- Closes the underside of a small robot's base and carries its electronics, so that all of it can be lifted out together.
- Datum: base centre at desk level, z up, mm. Lowest face z 0.6.
- Fits a pentagonal opening, 46 from centre to side, corner radius 7.4, one corner at 0°. Five round pads ø10.8 at radius 53 intrude at the corners.
- Shell bosses end at z 4.6, radius 45.5, at 8, 64, 136, 224, 296°; 2.5 screws, heads sunk.
- A servo hangs to z 2.6 over x ±6, y -16.5 to 6; its lead leaves at y 6, z 4.6.
- Battery 15 x 53 x 29 high, round top and bottom, centre (24.5, 0, 17.1), lead from its +y end.
- Receiver board 33 x 48 x 1.6, centre (-27, 0): underside z 7.6, 2 mm screws at x -40.5 and -13.5, y ±21.
- Upright power board 26 x 24 x 1.6: inner face centred at (-8.9, 33.9, 18), facing 108°; a 2.5 screw 13.5 above centre. Plugs and a switch push on it; solder pins stand out behind.
- 200 a year, indoors.

Everything stands on one side of a plate, so this prints flat in PLA with the posts upward. The plate is 4 mm thick, which leaves room to sink the screw heads 2.2 mm and to cut a pocket under the hanging servo. That pocket is 0.6 mm clear of the case and runs on past its end, so the lead can turn up.

The battery stands in a well with 3 mm walls up to z 22. The bottom is round like the pack, and a notch lets its lead out. Four 5 mm posts carry the receiver.

The power board takes pushes from plugs, so its seat has a back 5.6 mm thick, with reliefs for the solder pins. The board slides under two lips at its lower edge, and one screw above clamps it. The seat's rims stand 0.35 mm off each side, so the board drops in easily by hand.

The seat's upright inner corner beside the receiver has a 2 mm chamfer. Left square, it would stand at (-21.1, 24.05), only 0.05 mm from the receiver board's edge; board and print can each be 0.2 mm out, so the receiver might not go down onto its posts. The chamfer opens the gap to 0.67 mm.

The model, in CadQuery:

```python
"""Floor cover."""

import math
import cadquery as cq

UP = (True, True, False)
FIT = 0.25  # a side, round bought parts
LEAD_IN = 0.4
LAYER = 0.2
SMALL_PILOT = 1.6
MEDIUM_PILOT = 2
MEDIUM_CLEAR = 3
MEDIUM_ROOM = 5.6
TIP_ROOM = 0.6
SERVO_L = 22.5
SERVO_W = 12
SERVO_NOSE = 6  # output axis to the short end
SERVO_BOTTOM = -15
HORN_TOP = 18.2
BASE_SIDES, BASE_APOTHEM, BASE_CORNER = 5, 49.6, 11
BASE_STEP = 360 / BASE_SIDES
BASE_WALL, FLOOR_T, FLOOR_SEAT = 3.6, 4, 2.2  # thick, so that the base outweighs the boom's swing
RUBBER_R = 53
RUBBER_PAD_D = 10.8
SOLE = 0.6  # by which the feet stand proud
FLOOR_TOP = SOLE + FLOOR_T
FLOOR_SCREW_R, FLOOR_SCREW_ANGLES = 45.5, (8, 64, 136, 224, 296)  # beside the feet and clear of the receiver
SWIVEL_HORN_Z = 35.8
SWIVEL_EAR_Z = SWIVEL_HORN_Z - HORN_TOP
BOARD_T = 1.6
SWITCH_L = 12.7
POWER_BOARD, POWER_SWITCH, POWER_JACK = (26, 24), (-7.5, -4.5), (7, -5)  # the arm's switch and charging socket
RECEIVER_AT = (-27, 0, 7.6)
RECEIVER_HOLES = [(x, y) for y in (-13.5, 13.5) for x in (-21, 21)]
PACK_L, PACK_W, PACK_T = 53, 29, 15  # two 14500 cells side by side
PACK_X = 24.5
PACK_Z = 17.1
WELL_WALL, WELL_TOP, WELL_NOTCH = 3, 22, (8, 9)
SEAT_RIM = 1.3
SEAT_SCREW_OUT = 1.5
LUG_D = 7
SEAT_DEPTH = BOARD_T - LAYER  # a board stands proud, so that the screws' heads clamp it
LIP, LIP_L, LIP_H, LIP_X = 0.9, 7, 1.4, 10  # over the power board's lower edge
HOLDER_TURN, HOLDER_R, HOLDER_SHIFT, HOLDER_Z, HOLDER_T = 108, 35, -2, 18, 5.6  # the power board's seat
HOLDER_FIT = 0.35  # a side, between that board and the seat's rims
HOLDER_CHAMFER = 2  # on the seat's upright corner beside the receiver board
POWER_SCREW_Y = POWER_BOARD[1] / 2 + SEAT_SCREW_OUT


def polar(r, angle):
    return r * math.cos(math.radians(angle)), r * math.sin(math.radians(angle))


RECEIVER_IN_BASE = cq.Plane(origin=RECEIVER_AT, xDir=(0, 1, 0), normal=(0, 0, 1))
POWER_IN_BASE = cq.Plane(
    origin=cq.Vector(*polar(HOLDER_R, HOLDER_TURN), HOLDER_Z) + cq.Vector(*polar(HOLDER_SHIFT, HOLDER_TURN + 90), 0),
    xDir=(*polar(1, HOLDER_TURN + 90), 0),
    normal=(*polar(1, HOLDER_TURN), 0),
)
FLOOR_SCREWS = [polar(FLOOR_SCREW_R, angle) for angle in FLOOR_SCREW_ANGLES]
RUBBER_FEET = [polar(RUBBER_R, k * BASE_STEP) for k in range(BASE_SIDES)]


def pentagon(z, inset=0):
    """The base's foot: five sides with round corners."""
    radius = BASE_CORNER - inset
    middle = (BASE_APOTHEM - BASE_CORNER) / math.cos(math.radians(BASE_STEP / 2))

    def point(k, turn):
        (x, y), (dx, dy) = polar(middle, k * BASE_STEP), polar(radius, (k + turn) * BASE_STEP)
        return x + dx, y + dy

    outline = cq.Workplane(origin=(0, 0, z)).moveTo(*point(0, -0.5))
    for k in range(BASE_SIDES):
        outline = outline.threePointArc(point(k, 0), point(k, 0.5)).lineTo(*point(k + 1, -0.5))
    return outline.close()


def bridge_relief(hole, span):
    """Cut from the ceiling round a hole: a slot, then a square, so that every bead there spans from wall to wall."""
    return (
        cq.Workplane()
        .box(span, hole, LAYER, centered=UP)
        .intersect(cq.Workplane().circle(span / 2).extrude(LAYER))
        .union(cq.Workplane().box(hole, hole, 2 * LAYER, centered=UP))
    )


def switch_lip(board, x):
    """A lip at x under which a switch's board slides with its lower edge, from the middle of the board's underside."""
    edge, under = -board[1] / 2 - FIT, BOARD_T + 0.1 - FIT
    return (
        cq.Workplane("YZ", origin=(x, 0, 0))
        .polyline([
            (edge - 1.2, 0),
            (edge, 0),
            (edge, under),
            (edge + LIP, under + LIP),
            (edge + LIP, BOARD_T + LIP_H),
            (edge - 1.2, BOARD_T + LIP_H),
        ])
        .close()
        .extrude(LIP_L / 2, both=True)
    )


board_w, board_h = POWER_BOARD
sole = cq.Workplane(origin=(0, 0, SOLE))
cover = (
    pentagon(SOLE, BASE_WALL + FIT)
    .extrude(FLOOR_T)
    .cut(sole.pushPoints(RUBBER_FEET).circle(RUBBER_PAD_D / 2 + FIT).extrude(FLOOR_T))
    .faces(">Z")
    .edges()
    .chamfer(LEAD_IN)
    .cut(sole.pushPoints(FLOOR_SCREWS).circle(MEDIUM_ROOM / 2).extrude(FLOOR_SEAT))
    .cut(sole.pushPoints(FLOOR_SCREWS).circle(MEDIUM_CLEAR / 2).extrude(FLOOR_T))
)
for x, y in FLOOR_SCREWS:
    cover = cover.cut(bridge_relief(MEDIUM_CLEAR, MEDIUM_ROOM).translate((x, y, SOLE + FLOOR_SEAT)))

# Pocket for the swivel servo and its lead
cover = cover.cut(
    cq.Workplane(origin=(0, SERVO_NOSE - SERVO_L - 1, SWIVEL_EAR_Z + SERVO_BOTTOM - TIP_ROOM))
    .box(SERVO_W + 2, SERVO_L + 10, FLOOR_T, centered=(True, False, False))
)

# Battery well, with a round bottom and a notch for the lead
cover = cover.union(
    cq.Workplane(origin=(PACK_X, 0, FLOOR_TOP))
    .box(PACK_T + 2 * (FIT + WELL_WALL), PACK_L + 2 * (FIT + WELL_WALL), WELL_TOP - FLOOR_TOP, centered=UP)
    .edges("|Z")
    .fillet(WELL_WALL)
).cut(
    cq.Workplane("XZ")
    .center(PACK_X, PACK_Z + FIT)
    .slot2D(PACK_W + 2 * FIT, PACK_T + 2 * FIT, 90)
    .extrude(PACK_L / 2 + FIT, both=True)
)
mouth = cover.faces(">Z").val().innerWires()[0]
cover = cover.newObject(mouth.Edges()).chamfer(LEAD_IN)
cover = cover.cut(
    cq.Workplane(origin=(PACK_X, PACK_L / 2, WELL_TOP - WELL_NOTCH[1]))
    .box(WELL_NOTCH[0], 3 * WELL_WALL, WELL_NOTCH[1], centered=UP)
)

# Posts for the receiver board
posts = cq.Workplane(RECEIVER_IN_BASE).pushPoints(RECEIVER_HOLES)
cover = cover.union(posts.circle(2.5).extrude(FLOOR_TOP - RECEIVER_AT[2]))
cover = cover.cut(posts.circle(SMALL_PILOT / 2).extrude(-RECEIVER_AT[2]))

# Upright seat for the power board
low, wide = FLOOR_TOP - HOLDER_Z - LEAD_IN, board_w + 2 * (HOLDER_FIT + SEAT_RIM)
seat = (
    cq.Workplane(origin=(0, low, -HOLDER_T))
    .box(wide, board_h / 2 - low, SEAT_DEPTH + HOLDER_T, centered=(True, False, False))
    .edges("|Y and >X and <Z")  # it would all but touch the receiver board
    .chamfer(HOLDER_CHAMFER)
    .union(cq.Workplane(origin=(0, POWER_SCREW_Y, -HOLDER_T)).circle(LUG_D / 2).extrude(SEAT_DEPTH + HOLDER_T))
    .cut(
        cq.Workplane(origin=(0, LIP / 2, 0))
        .box(board_w + 2 * HOLDER_FIT, board_h + 2 * FIT + LIP, BOARD_T, centered=UP)
    )
    .union(switch_lip(POWER_BOARD, -LIP_X))
    .union(switch_lip(POWER_BOARD, LIP_X))
    .cut(cq.Workplane().pushPoints([POWER_SWITCH, POWER_JACK]).rect(4, SWITCH_L).extrude(-2.5))
    .cut(cq.Workplane(origin=(0, POWER_SCREW_Y, 0)).circle(MEDIUM_CLEAR / 2).extrude(BOARD_T))
    .cut(cq.Workplane(origin=(0, POWER_SCREW_Y, 0)).circle(MEDIUM_PILOT / 2).extrude(-HOLDER_T))
)
cover = cover.union(cq.Workplane(obj=seat.val().moved(cq.Location(POWER_IN_BASE))))

result = cover
```
